Please design the cover for the open end of a Ø117 robot joint. It keeps out coolant mist (IP54), people lean on it and bump into it, and fitters take it off for service.

The housing's rim slants 20° and is highest on the port side (+x). The datum is the rim plane's centre, with z along the joint's axis.
- A foam gasket, 3.7 mm wide and 1 mm thick when closed, lies on the rim.
- Four M3 threaded standoffs, 5.5 across flats, stand on a 98 mm circle. Their tops are at z = 19.8 at ±45° from the port, and at 13.8 at ±135°.
- Inside, wires arch up to z = 20.4 near the axis. A brake knob reaches 15.3 at y = 31.

Screw heads must not stand proud. We need 4,000 a year, in the house colour right through, so that scratches don't show.

At 4,000 a year a mould pays. PC-ABS takes knocks and is coloured through. The wall is 2.5 mm, and about 1.3 round the screw wells.

The drum has 3° of draft and leans 2° toward the port. Its sides therefore keep between 1 and 5° of draft, and it leaves the mould along the joint's axis despite the slanted rim. The crown is a shallow dome, 25.5 mm above the datum on the axis, which clears the wires by about 2 mm. A 9 mm radius rounds its edge for people who bump into it.

The screws sit in wells 6.4 mm wide and about 4.5 deep, so their heads lie below the surface. Each well has a 2.5 mm floor that rests on its standoff, so the screw squeezes plastic against metal and can't bend the crown. The wells merge with the side wall. A bead 3 mm high runs round the rim.

The model, in build123d:

```python
"""Medium cap. The origin is on the joint's axis, 104 mm below the centre of the rim plane; +x is the port side."""

from math import cos, radians, sin, tan
from types import SimpleNamespace
from build123d import *

JOINT_SIZES = dict(  # large, medium, small
    name=("Large", "Medium", "Small"),
    d=(151, 117, 90),
    port_z=(89.3, 65.2, 61.5),
    port_x=(86.7, 70.5, 54.2),
    blend=(9, 9, 7),
    rim_z=(142, 104, 91),  # the slanted rim, on the axis
    cap_z=(178, 129.5, 115),
    cap_tilt=(4, 5, 2.5),
    cap_round=(11, 9, 7),
    cap_wall=(2.5, 2.5, 2),
    cap_circle=(130, 98, 74),
    standoffs=({30: 12, 90: 30, 150: 50}, {45: 10, 135: 30}, {60: 12, 180: 30}),  # angle to each side of the port: length
    rim_t=(4, 3, 2.5),  # the output flange's bright edge
    gap=(7, 5.5, 4.5),  # spanner gap, under the black ring
    wall=(4, 3.7, 3.2),
    port_bore=(118, 92, 70),
    port_t=(12, 9, 7),
    bolt=(6, 4, 3),  # flange screws
    bolt_length=(16, 12, 10),
    bolt_circle=(133, 103, 78),
    bolt_spread=((30, 60, 90, 120, 150), (30, 60, 90, 120, 150), (30, 70, 110, 150)),
    keyhole=(12.2, 8.6, 6.8),
    twist=(10, 9, 10),  # from the keyhole's eye to its end
    pilot_h=(6.5, 5, 4),
    dog=((4, 3), (2.5, 2), (2, 1.5)),  # the alignment screw's point, ISO 4028: diameter, length
    web=(7, 7, 6.5),  # of the output flange
    collar=(118, 92, 66),  # the seal's track
    seal_w=(5, 4, 3),
    nose_seal=((35, 42), (25, 32), (22, 28)),  # on the motor shaft's nose: bore, outside
    gear=(32, 25, 17),  # strain wave size: the pitch circle in tenths of an inch
    gear_d=(142, 110, 80),
    gear_l=(42, 34, 26.5),
    gear_circle=(132, 102, 74),
    gear_screw=(5, 4, 3),
    gear_screw_length=(45, 35, 30),
    ring_d=(110, 85, 60),  # rigid ring gear
    ring_w=(14, 10, 6.5),
    ring_circle=(100, 77, 54),
    ring_screws=(12, 12, 8),
    ring_screw_length=(30, 25, 20),
    race=(116, 89.5, 64),  # pitch circle of the crossed rollers
    roller=(6.5, 5, 3.5),
    brim=(3.6, 3.3, 3),
    cam_l=(20, 15, 11),  # hub of the wave generator
    adapter_t=(5, 4, 4),
    shelf_t=(10, 9, 8),  # takes the gear screws
    motor_d=(100, 85, 60),
    stack=(33, 18, 10),
    winding=(6, 6, 4.5),
    stator_bore=(75, 63, 43),
    rotor_bore=(50, 40, 30),
    lead_hole=(10, 8, 8),
    journal=(40, 30, 25),
    groove=(37.5, 28.6, 23.9),  # DIN 471
    clip_t=(1.75, 1.5, 1.2),  # DIN 471
    clutch=(290, 175, 70),  # newtons on two dry facings of friction 0.3: the brake slips at 385, 180 and 60 N m on the joint, before the gear's losses
    preload=(280, 180, 100),  # newtons, more than the wave generator's thrust at peak torque
    shaft_bore=(30, 21, 19),
    axle_d=(26, 18, 16),
    axle_bore=(21, 14, 12.5),
    axle_bearing=((25, 32), (17, 23), (15, 21)),  # 6705, 6703 and 6702
    magnet_d=(56, 34, 29),  # the output's nonius ring, of 64, 32 and 32 pole pairs
    magnet_track=(24.3, 13.5, 11.2),  # radius midway between its two tracks
    disc_d=(67, 45, 40),  # the motor's code disc
    catch_r=(41, 31, 27),
    spokes=(4, 3, 4),  # of the brake star
    anchor_back=(53, 43, 43),  # how far out the brake's anchor reaches; the small one joins the wall
    post_circle=(96, 76, 67),
    board_d=(118, 102, 77),
    notch=((48, 50), (40, 40), (29, 33)),  # the wires' way past the board: from x, width
    tab_x=(57, 46.5, 34.5),  # where the port's wires are tied to the board's tab
    board_tie=((-30.5, 21, 72), (-22, 21, 50), (-18, 16.5, 68)),  # the mount to which the axle's wires are tied: x, y, and its way
    window=((15, 17), (15, 17), (10, 12)),  # in the cooling plate, for a socket's legs
    sockets=(  # on the board: x, y, and the way that each faces
        {"port power": (32, 16, 0), "motor": (34, -12, 0), "axle power": (-33, -12, 90), "port bus": (24, 27, 0), "axle bus": (-46, -12, 90), "brake": (-20, 46, 0)},
        {"port power": (23, 12, 0), "motor": (23, -12, 0), "axle power": (-28, -11, 90), "port bus": (16, 25, 0), "axle bus": (-40, -10, 90), "brake": (-17, 39, 0)},
        {"port power": (17, 10.5, 0), "motor": (18, -10.5, 0), "axle power": (-21, -11, 90), "port bus": (13.5, 21, 0), "axle bus": (-30.5, -11, 90), "brake": (-15, 29.5, 0)},
    ),
)
SLANT = 20  # of every cap's rim
GASKET_T = 1
BEAD_OUT, BEAD_H = 1.2, 3
CAP_DRAFT, CAP_LEAN = 3, 2
CAP_CROWN = 6  # the crown's radius, in housing diameters
WELL_D, WELL_DEPTH, WELL_FLOOR = 6.4, 4.5, 2.5
BAND_T, SLIDE_T = 1.2, 0.8  # the black flat ring, and the slide ring under it
BOSS_D = 9
POST_ANGLE = 40
GEAR_SCREWS = 12
BEARING_W, BEARING_RING = 7, 6  # thin section bearings: width, radial height
NOSE_SEAL_W = 4
SHOULDER = 1.5
OVERHANG = 2
SPRING_H = 1
CLUTCH_H = 2
FACING_T = 0.5
CLUTCH_WASHER_T = 1
SPACER_H, STAR_T = 5, 2
CATCH_CLEAR = 0.8
SOLENOID_NOSE = 7
COOLER_T = 3
SEAT_COLLAR_T = 0.4
READER_H = 0.9
MAGNET_GAP = 0.4
LEAD_IN = 0.5
METRIC = {3: (0.5, 3.4, 5.5, 2.5), 4: (0.7, 4.5, 7, 3), 5: (0.8, 5.5, 8.5, 4), 6: (1, 6.6, 10, 5), 8: (1.25, 9, 13, 6), 12: (1.75, 13.5, 18, 10)}
PITCH, CLEARANCE, HEAD, KEY = ({m: row[k] for m, row in METRIC.items()} for k in range(4))


def polar(r, angle):
    return r * cos(radians(angle)), r * sin(radians(angle))


def circle_of(d, count, start=0):
    return [polar(d / 2, start + k * 360 / count) for k in range(count)]


def crown_z(s, x, y):
    return s.cap_z + x * tan(radians(s.cap_tilt)) - (x**2 + y**2) / (2 * CAP_CROWN * s.d)


def joint_size(column, shorter=0):
    """One column of JOINT_SIZES, and the stack that follows from it."""
    s = SimpleNamespace(**{key: row[column] for key, row in JOINT_SIZES.items()}, passive=bool(shorter))
    s.port_z, s.rim_z, s.cap_z = s.port_z - shorter, s.rim_z - shorter, s.cap_z - shorter
    s.mouth = 0 if s.passive else s.rim_t + s.gap
    s.band_d = s.d - 2 * BAND_T
    s.slide_d = s.band_d - 2 * SLIDE_T
    s.pitch_d = s.gear * 2.54
    s.race_z = s.web + s.ring_w + 1
    s.gear_top = s.web + s.gear_l
    s.seat = s.gear_top + s.adapter_t
    s.shelf = s.seat + s.shelf_t
    s.bearing_d = s.journal + 2 * BEARING_RING
    s.front_z = s.gear_top + SHOULDER
    s.rotor_z = s.front_z + BEARING_W + SHOULDER
    s.stack_z = s.rotor_z + OVERHANG
    s.stack_top = s.stack_z + s.stack
    s.lead_x, s.lead_y, s.lead_z = s.bearing_d / 2 + 3, s.sockets["motor"][1], s.stack_top + s.winding + 2
    s.rear_z = s.stack_top + OVERHANG + 2 * SHOULDER
    s.spacer_z = s.rear_z + BEARING_W
    s.back = s.spacer_z + SPRING_H + 2.5
    s.star_z = s.spacer_z + SPACER_H
    s.clutch_d = s.journal + 7
    s.washer_z = s.star_z + STAR_T + FACING_T
    s.clip_z = s.washer_z + CLUTCH_WASHER_T + CLUTCH_H
    s.disc_z = s.clip_z + 3
    s.shaft_top = s.disc_z + 3
    s.catch_z = s.star_z + STAR_T + CATCH_CLEAR + SOLENOID_NOSE
    s.post_z = s.shaft_top + 0.6
    s.board_z = s.post_z + COOLER_T + SEAT_COLLAR_T
    s.axle_top = s.board_z - READER_H - MAGNET_GAP
    s.nose_seal_z = s.web - 1 - NOSE_SEAL_W
    s.seal_z, s.seal_d = s.mouth + 0.5, s.gear_d + 2 * LEAD_IN
    s.wire_hole = s.axle_bore + 1
    s.tab = Vector(s.tab_x, s.sockets["port power"][1])
    s.bolt_angles = [side * a for side in (1, -1) for a in s.bolt_spread]
    s.bolts = [polar(s.bolt_circle / 2, a) for a in s.bolt_angles]
    s.gear_bolts = circle_of(s.gear_circle, GEAR_SCREWS, 15)
    s.ring_bolts = circle_of(s.ring_circle, s.ring_screws, 180 / s.ring_screws)
    s.posts = [polar(s.post_circle / 2, a) for a in (POST_ANGLE, 180 - POST_ANGLE, 180 + POST_ANGLE, -POST_ANGLE)]
    s.catch = (0, s.catch_r)
    s.wells = []
    for angle, length in {side * a % 360: n for a, n in s.standoffs.items() for side in (1, -1)}.items():
        x, y = polar(s.cap_circle / 2, angle)
        floor = round(crown_z(s, x, y) - WELL_DEPTH, 1)
        s.wells.append(SimpleNamespace(angle=angle, x=x, y=y, floor=floor, length=length, boss=floor - WELL_FLOOR - length))
    return s


LARGE, MEDIUM, SMALL = map(joint_size, range(3))
UP = (Align.CENTER, Align.CENTER, Align.MIN)
DOWN = (Align.CENTER, Align.CENTER, Align.MAX)
CUT = Mode.SUBTRACT


def rim_plane(s):
    return Plane(Pos(0, 0, s.rim_z) * Rot(0, -SLANT, 0))


def above_crown(s, inset):
    """What lies over the cap's shallow dome, which rises toward the port."""
    sag = s.d / (2 * CAP_CROWN)
    with BuildPart() as waste:
        with BuildSketch(Plane.XZ):
            with BuildLine():
                dome = Bezier((0, 0), (s.d / 2, 0), (s.d, -sag))
                Polyline(dome @ 1, (s.d, s.d), (0, s.d), dome @ 0)
            make_face()
        revolve(axis=Axis.Z)
    return Pos(0, 0, s.cap_z - inset) * Rot(0, -s.cap_tilt, 0) * waste.part


def cap_body(s, inset=0):
    """A drafted drum that leans toward the port, under a shallow crown."""
    rise = s.d / 2 * tan(radians(SLANT))
    deep, shallow = (rise * tan(radians(CAP_DRAFT + side * CAP_LEAN)) for side in (1, -1))
    radius, taper = s.d / 2 - (deep - shallow) / 2 - inset, s.d / 2 * tan(radians(CAP_DRAFT))
    waste = above_crown(s, inset)
    with BuildPart() as drum:
        with Locations(Pos((deep + shallow) / 2, 0, s.rim_z) * Rot(0, CAP_LEAN, 0)):
            Cone(radius + taper, radius - taper, s.d)
        add(waste, mode=CUT)
        fillet(drum.faces().sort_by(Axis.Z)[-1].outer_wire().edges(), s.cap_round - inset)
        split(bisect_by=rim_plane(s).offset(GASKET_T - inset))
    return drum.part


def cap_outside(s):
    with BuildPart() as outside:
        with Locations((0, 0, s.rim_z)):  # the bead
            Cylinder(s.d / 2 + BEAD_OUT, s.d)
        split(bisect_by=rim_plane(s).offset(GASKET_T + BEAD_H), keep=Keep.BOTTOM)
        fillet(outside.faces().sort_by(Axis.Z)[-1].edges(), 1)
        split(bisect_by=rim_plane(s).offset(GASKET_T))
        add(cap_body(s))
        with Locations(*[(well.x, well.y, well.floor) for well in s.wells]):
            Cone(WELL_D / 2, WELL_D / 2 + 0.3, 2 * WELL_DEPTH, align=UP, mode=CUT)
    return outside.part


def cap_inside(s):
    """The cap's hollow, round the screw wells."""
    with BuildPart() as inside:
        add(cap_body(s, s.cap_wall))
        for well in s.wells:
            with BuildSketch(Plane.XY.offset(well.floor - WELL_FLOOR)):
                with Locations(Rot(0, 0, well.angle) * Pos((s.cap_circle + BOSS_D) / 2, 0)):
                    SlotCenterToCenter(BOSS_D, BOSS_D)
            extrude(amount=2 * WELL_DEPTH, taper=-2, mode=CUT)
        with Locations(*[(well.x, well.y, well.floor + 1) for well in s.wells]):
            Cylinder(CLEARANCE[3] / 2, WELL_FLOOR + 2, align=DOWN)
    return inside.part


s = MEDIUM

with BuildPart() as lid:
    add(cap_outside(s))
    add(cap_inside(s), mode=CUT)

result = lid.part
```
